Push-pull cables tilt the wheels of a farm rover. One end of each cable passes through a swivelling guide under a cross-beam, and your bracket holds that guide.

The beam is 50 x 50 mm 6061 box section, and is painted once its brackets are welded on. The swivel's axis is square to the beam's outer upright face and lies 37 mm below its lower edge. Its stud has a plain shank of 9.94 mm diameter and 6.3 mm length, then an M8 thread with a lock nut. It must turn freely after the nut is tight.

The cable can push or pull with 900 N along the beam, 11.4 mm in front of your bracket's face. Mud and spray are constant. Please plan for 400 a year.

The stud's 6.3 mm shank decides the thickness: 6 mm plate leaves 0.3 mm of play, so the nut tightens on the shoulder and the guide still swivels. The hole is reamed to 10 mm. Mask it and both faces round it before the beam is painted, since paint would fill the shank's 0.06 mm of clearance and take up the play. Grease the bare metal as the guide goes on, and again at each service: wet aluminium corrodes against the brass stud, and would bind it.

The bracket is laser-cut 6061, the beam's own alloy, and is welded flat on the beam's face with a 19 mm overlap. It widens from 30 mm at the stud to 40 at the top, since the cable's force bends it most where it leaves the beam. There it is 36.7 mm wide: 900 N x 37 mm / 1,350 mm³ = 25 MPa.

The force also acts 14.4 mm from the plate's middle and twists it, for 33 MPa of shear. Together that equals about 62 MPa, against the 115 that I allow beside a seam. The 12 mm corners at the foot leave nothing to snag.

The model, in build123d:

```python
"""Beam guide bracket. The origin is on the stud's axis, in the middle of the plate; x points up to the beam, whose lower edge is at x = 37, and z is square to the beam's face."""

from build123d import *

LUG = 6
GUIDE_STUD = 10
BRACKET_W = 40
BRACKET_L = 56


def outline(*corners, plane=Plane.XY):
    """A polygon; a third number rounds its corner."""
    with BuildSketch(plane) as sketch:
        Polygon(*[corner[:2] for corner in corners], align=None)
        for corner in corners:
            if len(corner) == 3:
                fillet(sketch.vertices().sort_by_distance(corner[:2])[0], corner[2])
    if sketch.sketch.faces()[0].normal_at().dot(plane.z_dir) < 0:
        return outline(*corners[::-1], plane=plane)
    return sketch.sketch


with BuildPart() as bracket:
    extrude(outline((-14, -14, 12), (BRACKET_L, -BRACKET_W / 2, 2), (BRACKET_L, BRACKET_W / 2, 2), (-14, 14, 12)), LUG / 2, both=True)
    Hole(GUIDE_STUD / 2)

result = bracket.part
```
